Four quadcopter arms meet at the frame's centre, and this part clamps their roots from below against a deck above. Take the centre as datum, nose toward -x.

The arms' roots close into a 58 mm square at the centre, its sides along x and y. Beyond it the arms run out at 45 degrees to x, about 24 mm wide. M4 screws pass through on each arm's centre line at 30 and 62 mm from the centre, and one more at x -24, y 0. Their threads are in the deck. Four M3 cap screws, heads 5.5 mm across, sit at the corners of a 30.5 mm square just above this part and must stay reachable with a key from below.

Battery leads come up from below between the arms, ahead of and behind the centre, to openings in the deck at x -35.5 and x 50. Full thrust can put 340 N on each inner screw. It flies outdoors in wet and dirt. Build quantity: 400 a year.

The job is to spread nine screws' clamp over four roots with little mass, so a flat plate is enough. I rout it from 3 mm carbon-epoxy sheet with 0/45/90 plies, because the arms load it along both diagonals. Carbon also stands the wet without a coating.

The plate is 116 mm long. Its sides flare into four ears, about 130 mm across, so that material surrounds the outer screws at 62 mm. Between the ears the sides draw in to 94 mm.

Two tapered windows, front and rear, follow the gaps between the arms. They pass the battery leads and remove material that clamps nothing. Strips of 7 mm in front and 6.5 mm behind keep the outline closed.

Screw holes are 4.2 mm. Four 6.5 mm holes in line with the cap screws let a key, and the head itself, through. There are also six 3 mm holes and a small slot for a tie. The main edges are broken 0.3 mm.

CAD program (FreeCAD, mm):

```python
"""Hub plate. The origin is the frame's centre, on the face against the arms; +z points down in flight."""

import math
import FreeCAD as App
import Part
from FreeCAD import Vector

HUB_T = 3
EDGE_BREAK = 0.3
M4_CLEAR = 4.2
SMALL_HOLE = 3
ARM_ANGLES = (45, 135, 225, 315)
ROOT_SCREW_R = (30, 62)
HUB_L, HUB_W = 116, 94
HUB_SIDE_L, EAR_ANGLE, EAR_R = 61, 40, 4.5
CENTRE_HOLE = 5.5
STACK_SQUARE, STACK_ACCESS = 30.5, 6.5  # square of the M3 cap screws above, and the access holes to them
SEAM_SCREW_X, SPARE_SINK_D = 24, 7
HUB_FRONT_WINDOW = [(-51, 35, 2.5), (-31, 12, 4)]
HUB_REAR_WINDOW = [(39.5, 21.5, 3), (51.5, 34.5, 2.5)]
HUB_SMALL_HOLES = [(0, 43.5), (0, 29), (14, 29.5), (0, -29), (-14, -29.5), (0, -35.5)]
HUB_TIE_SLOT_X, HUB_TIE_SLOT = 31.5, (4, 1.8)


def polar(radius, angle):
    return radius * math.cos(math.radians(angle)), radius * math.sin(math.radians(angle))


def square(side):
    return [(i * side / 2, j * side / 2) for i in (-1, 1) for j in (-1, 1)]


def both_sides(corners):
    """Corners on the +y side, followed by their mirror images."""
    return [*corners, *((x, -y, r) for x, y, r in reversed(corners) if y)]


def both_ends(corners):
    """Corners on the +x side, followed by their mirror images."""
    return [*corners, *((-x, y, r) for x, y, r in reversed(corners))]


def rounded(corners):
    """A face through the corners (x, y, radius)."""
    points = [Vector(x, y, 0) for x, y, _ in corners]
    arcs = []
    for i, (x, y, radius) in enumerate(corners):
        corner = points[i]
        back = (points[i - 1] - corner).normalize()
        ahead = (points[(i + 1) % len(points)] - corner).normalize()
        half = back.getAngle(ahead) / 2
        setback = radius / math.tan(half)
        middle = corner + (back + ahead).normalize() * (radius / math.sin(half) - radius)
        arcs.append((corner + back * setback, middle, corner + ahead * setback))
    edges = []
    for i, (start, middle, end) in enumerate(arcs):
        edges.append(Part.LineSegment(arcs[i - 1][2], start).toShape())
        edges.append(Part.Arc(start, middle, end).toShape())
    return Part.Face(Part.Wire(edges))


def hole(x, y, diameter):
    return Part.makeCylinder(diameter / 2, HUB_T + 2, Vector(x, y, -1))


STACK_HOLES = square(STACK_SQUARE)
HUB_SCREWS = [polar(r, a) for r in ROOT_SCREW_R for a in ARM_ANGLES] + [(-SEAM_SCREW_X, 0)]

ear_y = HUB_W / 2 + (HUB_L - HUB_SIDE_L) / 2 * math.tan(math.radians(EAR_ANGLE))
side = [(HUB_SIDE_L / 2, HUB_W / 2, 3), (HUB_L / 2, ear_y, EAR_R)]
outline = rounded(both_ends(both_sides(side)))
windows = [rounded(both_sides(corners)) for corners in (HUB_FRONT_WINDOW, HUB_REAR_WINDOW)]

plate = outline.extrude(Vector(0, 0, HUB_T))
for window in windows:
    plate = plate.cut(window.extrude(Vector(0, 0, HUB_T)))
holes = [hole(0, 0, CENTRE_HOLE)]
holes += [hole(x, y, STACK_ACCESS) for x, y in STACK_HOLES]
holes += [hole(x, y, M4_CLEAR) for x, y in HUB_SCREWS]
holes += [hole(x, y, SMALL_HOLE) for x, y in HUB_SMALL_HOLES]
plate = plate.cut(holes)
plate = plate.makeChamfer(EDGE_BREAK, [e for e in plate.Edges if e.BoundBox.ZLength < 0.01])

# countersunk hole
sink_depth = (SPARE_SINK_D - M4_CLEAR) / 2
plate = plate.cut(hole(SEAM_SCREW_X, 0, M4_CLEAR))
plate = plate.cut(
    Part.makeCone(M4_CLEAR / 2, SPARE_SINK_D / 2, sink_depth, Vector(SEAM_SCREW_X, 0, HUB_T - sink_depth))
)

# tie slot, along y
slot_l, slot_w = HUB_TIE_SLOT
x1, x2 = HUB_TIE_SLOT_X - slot_w / 2, HUB_TIE_SLOT_X + slot_w / 2
y = (slot_l - slot_w) / 2
slot = Part.Wire([
    Part.LineSegment(Vector(x2, -y, 0), Vector(x2, y, 0)).toShape(),
    Part.Arc(Vector(x2, y, 0), Vector(HUB_TIE_SLOT_X, slot_l / 2, 0), Vector(x1, y, 0)).toShape(),
    Part.LineSegment(Vector(x1, y, 0), Vector(x1, -y, 0)).toShape(),
    Part.Arc(Vector(x1, -y, 0), Vector(HUB_TIE_SLOT_X, -slot_l / 2, 0), Vector(x2, -y, 0)).toShape(),
])
plate = plate.cut(Part.Face(slot).extrude(Vector(0, 0, HUB_T)))

result = plate
Part.show(result)
```
